- One sits at each side of a drone's tilting camera. It carries the pivot, keeps vibration out of the picture, and its friction holds the chosen angle.
- Datum: the camera's side face; distances go outward, in mm.
- A plastic wall stands from 0.87 to 2.73, with a 4.4 hole on the pivot axis.
- An M2 screw runs through a brass tube, 3.0 outside and 3.6 long, which is clamped against the camera.
- The screw's head is 3.8 across.
- The camera weighs about 10 g with its hood, with its mass at most 14 from the axis. The pilot turns it by hand through 35°.
- The friction must not depend on how tight the screw is.
- 20,000 a year, two per aircraft.

Friction and isolation both ask for a soft, grippy material that keeps its spring, so this is pressed in silicone.

It is a button: a 4.4 mm neck in the wall's hole, with a flange on each side, 6.4 mm across next to the camera and 6.0 mm outside. The bore of 3.0 mm sits on the brass tube, which leaves 0.7 mm of rubber round it.

The inner flange does the holding. It is moulded 1.07 mm thick, 0.2 mm more than the space between wall and camera. Once the camera sits between the walls, the flange is squeezed by a fifth, whatever the screw's torque. The wall backs the flange only outside the 4.4 mm hole, on 17 mm². With silicone of about 2 MPa stiffness that is some 6.4 N a side and, at a friction coefficient of about 0.4 and a mean radius of 2.7 mm, roughly 14 mN·m of friction for the pair. The camera's weight asks for at most 10 g x 14 mm = 1.4 mN·m, so there is a reserve for knocks and vibration. The friction is an estimate and has to be tested.

The outer flange ends level with the tube and only keeps the button in its hole.

The model, in build123d:

```python
"""Camera damper. Along z from the camera's side, as moulded: the camera squeezes its inner flange by a fifth, and that friction holds the tilt."""

import math
from build123d import *

DRAFT = 0.7
SLOPE = math.tan(math.radians(DRAFT))
PIVOT = (0, -62.4, 41.4)
CAMERA_W = 20
CHEEK_X, CHEEK_T, TIE = 11, 1.6, (-59.5, 52)
DAMPER_D, DAMPER_NECK, DAMPER_SQUEEZE, PIVOT_SPACER = 6.4, 4.4, 0.2, (2.1, 3)


def outline(points):
    """The corners in anticlockwise order."""
    turn = sum(a[0] * b[1] - b[0] * a[1] for a, b in zip(points, [*points[1:], points[0]]))
    return points if turn > 0 else points[::-1]


def turned(profile):
    """A solid of revolution about z from its (radius, z) corners."""
    with BuildPart() as part:
        with BuildSketch(Plane.XZ):
            Polygon(*outline(profile), align=None)
        revolve(axis=Axis.Z)
    return part.part


DAMPER_L = CHEEK_X + CHEEK_T + 1 - CAMERA_W / 2

lean = (TIE[1] - PIVOT[2]) * SLOPE
a, b = CHEEK_X - lean - CAMERA_W / 2, CHEEK_X + CHEEK_T + lean - CAMERA_W / 2
with BuildPart() as damper:
    bore = PIVOT_SPACER[1] / 2
    add(turned([(bore, -DAMPER_SQUEEZE), (DAMPER_D / 2, -DAMPER_SQUEEZE), (DAMPER_D / 2, a), (DAMPER_NECK / 2, a), (DAMPER_NECK / 2, b), (DAMPER_D / 2 - 0.2, b), (DAMPER_D / 2 - 0.5, DAMPER_L), (bore, DAMPER_L)]))

result = damper.part
```
